- The outer body of a robot joint: it holds gear and motor, and joins them to a link at right angles.
- Datum: where the joint axis, upright, meets the link's axis.
- Gear: 110 across, put in from below, with two 3 mm flanges behind it. The upper flange's back lies at −26. Twelve M4 screws on a 102 circle come from below and pull all three up. The motor case, 91 across, rises on through to +18.
- The output's coupling face lies at −65 and turns; keep 2 mm away.
- Link: a spigot 102.92 across and 11 long, its shoulder 71 from the joint axis, with ten radial M4 threads 5.5 inside the shoulder. A rubber band, 10.9 wide, for a neck of 111, must be able to cover the screws.
- A circuit board, 92 across, lies at +38 to +40.4. It must be reached from above, under a cover with M3 screws.
- 150 N m at peak. Splashes of milk and water. 36 a year.

Two crossing barrels with a ledge inside are a casting's shape. Thirty-six a year don't pay for a die, so I sand-cast A356 over one core, with 4 mm walls, and mill the three mouths.

The barrel is 118 across. From below it is bored to 110 up to a ledge at −26, which is at least 10 mm thick and has a 94 mm hole for the motor case. The ledge takes the twelve M4 threads, and so the whole joint torque.

The side port is 114 across, with a socket of 103. Cut to 111 for the band, its wall is 4 mm. A bending load of 150 N m gives about 4 MPa there, or some 6 on the section that the ten countersinks leave.

The upper rim slopes by 12°, from 62 above the port to 37 at the back. There the board lies open at its edge, and its plugs can be reached from the side. Four bosses inside the wall take the cover's screws. The lower end stops at −62.5, clear of the turning face.

The model, in FreeCAD:

```python
"""Large housing."""

import FreeCAD as App
import Part
from FreeCAD import Vector

O = Vector(0, 0, 0)
X = Vector(1, 0, 0)
Z = Vector(0, 0, 1)
CLEAR = {2.5: 2.9, 3: 3.4, 4: 4.5, 5: 5.5, 6: 6.6, 8: 8.5}  # clearance holes
CSK_HEAD, CSK_SUNK = 2.24, 0.2  # ISO 10642: head over thread diameter, and how far the head lies under the face


def circle_of(tool, angles, axis=Z):
    """Copies of a tool, turned about an axis. angles: a list, or a count to space evenly."""
    angles = [360 * (k + 0.5) / angles for k in range(angles)] if isinstance(angles, int) else angles
    return [tool.rotated(O, axis, a) for a in angles]


CAST_WALL, CAST_STOCK, CAST_FILLET = 4, 1.5, 2
BOSS_D = 7
BOSS_H = 8
SPOT_FACE = 8
LID_RECESS = 8

# housing and lid
barrel, port_d, blend = 118, 114, 4
out, port, top = 65, 71, 72  # coupling plane, port face, crown of the lid
gap = 2.5
slant, slant_z = 12, 49.5
lid_circle = 103
lid_screws = {45: 16, 135: 30, 225: 30, 315: 16}  # angle: length
# coupling: a spigot in a socket, with countersunk radial screws under a band
socket, spigot = 103, 11
neck, neck_length = port_d - 2 * CAST_STOCK, spigot + 0.3
m, radial_count, radial_z = 4, 10, 5.5
# strain wave gear, catalogue size 25
gear_d, gear_circle, gear_count = 110, 102, 12
ring_z1 = -32
front_t, flange_t, ledge_t, ledge_bore = 3, 3, 10, 94
seat_z = ring_z1 + front_t + flange_t


def boss_z(angle):
    return top - LID_RECESS - lid_screws[angle] + 6


def junction(part):
    """The curved edges where a side port meets its barrel."""
    return [e for e in part.Edges if not isinstance(e.Curve, (Part.Circle, Part.Line))]


def housing_skin():
    """The outside of a joint housing."""
    height = out + top
    skin = Part.makeCylinder(barrel / 2, height, Vector(0, 0, gap - out + height), -Z)
    skin = skin.fuse(Part.makeCylinder(port_d / 2, port, O, X)).removeSplitter()
    skin = skin.makeFillet(blend, junction(skin))
    above = Part.makeBox(300, 300, 100, Vector(-150, -150, 0))
    above.Placement = App.Placement(Vector(0, 0, slant_z), App.Rotation(Vector(0, 1, 0), -slant)) * above.Placement
    return skin.cut(above)


def lid_boss(angle):
    """A boss for a lid screw, run into the wall."""
    r, c = BOSS_D / 2, 0.05
    slot = Part.Wire([
        Part.LineSegment(Vector(-c, -r, 0), Vector(c, -r, 0)).toShape(),
        Part.Arc(Vector(c, -r, 0), Vector(c + r, 0, 0), Vector(c, r, 0)).toShape(),
        Part.LineSegment(Vector(c, r, 0), Vector(-c, r, 0)).toShape(),
        Part.Arc(Vector(-c, r, 0), Vector(-c - r, 0, 0), Vector(-c, -r, 0)).toShape(),
    ])
    boss = Part.Face(slot).extrude(Vector(0, 0, BOSS_H + 1))
    web = Part.makeBox(CAST_WALL + 0.5, BOSS_D - 0.2, BOSS_H + 1, Vector(0, -(BOSS_D - 0.2) / 2, 0))
    boss = boss.fuse(web).removeSplitter()
    return boss.translated(Vector(lid_circle / 2, 0, boss_z(angle) - BOSS_H)).rotated(O, Z, angle)


def housing_room(prints=25):
    """What the sand core leaves free, with its prints at the lid and the port."""
    inside, ledge_top = barrel - 2 * CAST_WALL, seat_z + ledge_t
    port_mouth = socket - 2 * CAST_STOCK
    section = Part.makePolygon([
        Vector(0, 0, 0),
        Vector(0, port_d / 2 - CAST_WALL, 0),
        Vector(port - spigot - 8, port_d / 2 - CAST_WALL, 0),
        Vector(port - spigot - 2, port_mouth / 2, 0),
        Vector(port + prints, port_mouth / 2, 0),
        Vector(port + prints, 0, 0),
        Vector(0, 0, 0),
    ])
    room = Part.Face(section).revolve(O, X, 360)
    room = room.cut(Part.makeCylinder(barrel / 2 - 0.5, out, Vector(0, 0, ledge_top - out)))

    floor = ledge_top + 1
    well = Part.makeCylinder(inside / 2, top + prints - floor, Vector(0, 0, top + prints), -Z)
    well = well.makeFillet(CAST_FILLET, [e for e in well.Edges if abs(e.CenterOfMass.z - floor) < 0.01])
    bore = Part.makeCylinder(ledge_bore / 2, CAST_STOCK - seat_z, O, -Z)
    room = room.fuse(well.fuse(bore).removeSplitter()).removeSplitter()
    return room.cut([lid_boss(angle) for angle in lid_screws])


def gear_holes():
    depth = ledge_t + 1 + CAST_FILLET
    hole = Part.makeCylinder(m / 2, depth + 0.3, Vector(gear_circle / 2, 0, seat_z + depth), -Z)
    return circle_of(hole, gear_count)


def lid_holes():
    holes = []
    for a in lid_screws:
        hole = Part.makeCylinder(3 / 2, BOSS_H + 0.3, Vector(lid_circle / 2, 0, boss_z(a) - BOSS_H))
        holes += circle_of(hole, [a])
    return holes


def socket_holes():
    r, sink = CLEAR[m] / 2, (CSK_HEAD * m + 2 * CSK_SUNK) / 2
    depth = (neck - socket) / 2 + 1
    points = [(0, 0.3), (sink + 0.3, 0.3), (r, r - sink), (r, -depth), (0, -depth), (0, 0.3)]
    tool = Part.Face(Part.makePolygon([Vector(u, 0, v) for u, v in points])).revolve(O, Z, 360)
    return circle_of(tool.translated(Vector(port - radial_z, 0, neck / 2)), radial_count, X)


housing = housing_skin().cut(housing_room())
housing = housing.cut(Part.makeCylinder(gear_d / 2, out, Vector(0, 0, seat_z), -Z))

# the socket, and the neck for its band
housing = housing.cut(Part.makeCylinder(socket / 2, spigot + 0.5, Vector(port - spigot - 0.5, 0, 0), X))
neck_start = Vector(port - neck_length, 0, 0)
neck_cut = Part.makeCylinder(neck / 2 + 8, neck_length, neck_start, X)
neck_cut = neck_cut.cut(Part.makeCylinder(neck / 2, neck_length, neck_start, X))
housing = housing.cut(neck_cut)

for a in lid_screws:
    spot_face = Part.makeCylinder(SPOT_FACE / 2, top, Vector(lid_circle / 2, 0, boss_z(a)))
    housing = housing.cut(spot_face.rotated(O, Z, a))

for holes in (gear_holes(), lid_holes(), socket_holes()):
    housing = housing.cut(holes)

result = housing.removeSplitter()
Part.show(result)
```
